Upright column of a motorised camera head, 300 a year. Heights are from its lower end; sideways sizes are from its centre line.

- Ends: a flange at 0, and the 38.1 mm square lip of a bearing housing at 85.
- Housing inside, 34.7 mm square: 6-32 screws through left and right walls at 59 and 79.5, ±13.5.
- Right wall: a motor clamp at 69.35, with 4-40 screws at ±14 and 5.9 mm studs at ±6. The screws (heads 4.65 mm) are driven from inside, through the left wall.
- Right wall: a grommet for a 9.5 mm hole at 36.
- Front wall: a socket body 15.6 × 19 mm, centred at 25.85; its board's 6-32 screws at 39.8, ±11.1.
- Foot inside, 34.7 mm square: 6-32 screws at 17.5, ±11.1, front and rear, each pulling down with 700 N; one at 3.6 in the middle of the front, left and right walls.

Everything here fastens to flat walls or slips inside, so I take 38.1 mm square 6061-T6 tube with a 1.6 mm wall, saw it to 85 mm, mill the openings and anodise it black. The 34.9 mm inside leaves 0.2 mm of play for both blocks. Extruded tube can be off by more than that, so the blocks are finished to suit each lot.

The foot's pull decides one detail. Its four holes are 3.7 mm wide and centred at 17.6 mm, 0.1 above the screws, so the screws bear on the lower edges. Each presses with 700 / (3.5 × 1.6) = 125 MPa, under the 166 I allow.

The left wall has 5 mm key holes opposite the clamp, so a 4.65 mm screw head passes through on its driver. The clamp's wall has 3.1 mm holes for the screws and 6 mm holes for the studs.

The socket window is 16.8 × 20.2 mm. It leaves only 0.85 mm beside the front pull-down holes. I accept that because their load acts down the wall, not toward the window. The lead hole passes through both side walls in one cut.

The model, in build123d:

```python
"""Post."""

from math import sqrt
from build123d import *

THREAD_D = 3.5
CLEAR_D = 3.7
SMALL_CLEAR_D = 3.1
KEY_HOLE_D, CLAMP_SCREW_SPAN = 5, 28
HUB_PCD = 38.1
HUB_SQUARE = HUB_PCD / sqrt(2)
TUBE_W = 38.1
WALL = 1.6
END_SCREW = 3.5
END_HOLE = END_SCREW + (CLEAR_D - THREAD_D) / 2  # the foot's three end screws stand clear in the middle of these holes
HUB_T = 7.5
BEARING_FLANGE_T = 1
SPACER_T = 2.5
GEAR_T = 6.35
GEAR_BACK = HUB_T + GEAR_T
HOUSING_AT = GEAR_BACK + SPACER_T + BEARING_FLANGE_T
FACE_AT = 29.5
CLAMP_T = 9
STUD_HOLE_D = 6
STUD_SPAN = 12
CLAMP_AT = FACE_AT + CLAMP_T / 2
CLAMP_DEPTH = CLAMP_AT - HOUSING_AT
POST_L, WIRE_HOLE_D, WIRE_HOLE_Z = 85, 9.5, 36
CARRIER_SCREW, CARRIER_SPAN = 6.5, 33.5
CARRIER_LIP = 1
BOARD_Z, BOARD_SQUARE, JACK_DROP = 28.7, 22.2, 4.2
JACK_H = 16.3
JACK_BACK_H = 19
JACK_BACK_DROP = JACK_DROP - (JACK_BACK_H - JACK_H) / 2
JACK_WINDOW, JACK_WINDOW_R = (16.8, 20.2), 1.6
DRAW_HOLE_Z = BOARD_Z - BOARD_SQUARE / 2  # the two screws beside the socket's lower end, and two in the rear wall, go into the foot


def facing(point, way):
    """A place whose z points out of a face."""
    return Plane(origin=point, z_dir=way).location


PAIR, CLAMP_PAIR, STUD_PAIR, BOARD_PAIR = ((-span / 2, span / 2) for span in (HUB_SQUARE, CLAMP_SCREW_SPAN, STUD_SPAN, BOARD_SQUARE))
BOARD_HOLES, CARRIER_ROWS = [(x, BOARD_SQUARE / 2) for x in BOARD_PAIR], (CARRIER_SCREW, CARRIER_SPAN - CARRIER_SCREW)


def clamp_pattern(motor_wall):
    """Along x: the holes for a motor clamp's screws and studs, or the key holes in the wall opposite."""
    with BuildSketch(mode=Mode.PRIVATE) as pattern:
        with GridLocations(CLAMP_SCREW_SPAN, 0, 2, 1):
            Circle((SMALL_CLEAR_D if motor_wall else KEY_HOLE_D) / 2)
        if motor_wall:
            with GridLocations(STUD_SPAN, 0, 2, 1):
                Circle(STUD_HOLE_D / 2)
    return pattern.sketch


def tube_section(width, height):
    with BuildSketch(mode=Mode.PRIVATE) as section:
        Rectangle(width, height)
        Rectangle(width - 2 * WALL, height - 2 * WALL, mode=Mode.SUBTRACT)
    return section.sketch


section, top = tube_section(TUBE_W, TUBE_W), POST_L + CARRIER_LIP
clamp_holes = {side: clamp_pattern(side > 0) for side in (-1, 1)}
with BuildPart() as post:
    extrude(section, amount=POST_L)
    with BuildSketch(Plane.YZ):  # both side walls: carrier, foot, motor leads
        with Locations(*[(y, top - down) for y in PAIR for down in CARRIER_ROWS], (0, END_HOLE)):
            Circle(CLEAR_D / 2)
        with Locations((0, WIRE_HOLE_Z)):
            Circle(WIRE_HOLE_D / 2)
    extrude(amount=TUBE_W, both=True, mode=Mode.SUBTRACT)
    for side, holes in clamp_holes.items():
        with BuildSketch(Plane.YZ), Locations((0, top - CLAMP_DEPTH)):
            add(holes)
        extrude(amount=side * TUBE_W, mode=Mode.SUBTRACT)
    with BuildSketch(Plane.XZ):  # front wall: jack, board and foot
        with Locations((0, BOARD_Z - JACK_BACK_DROP)):
            RectangleRounded(*JACK_WINDOW, JACK_WINDOW_R)
        with Locations(*[(x, BOARD_Z + z) for x, z in BOARD_HOLES], (0, END_HOLE)):
            Circle(CLEAR_D / 2)
    extrude(amount=TUBE_W, mode=Mode.SUBTRACT)
    with Locations(*[facing((x, 0, DRAW_HOLE_Z), (0, 1, 0)) for x in BOARD_PAIR]):  # front and rear wall
        Hole(CLEAR_D / 2)

result = post.part
```
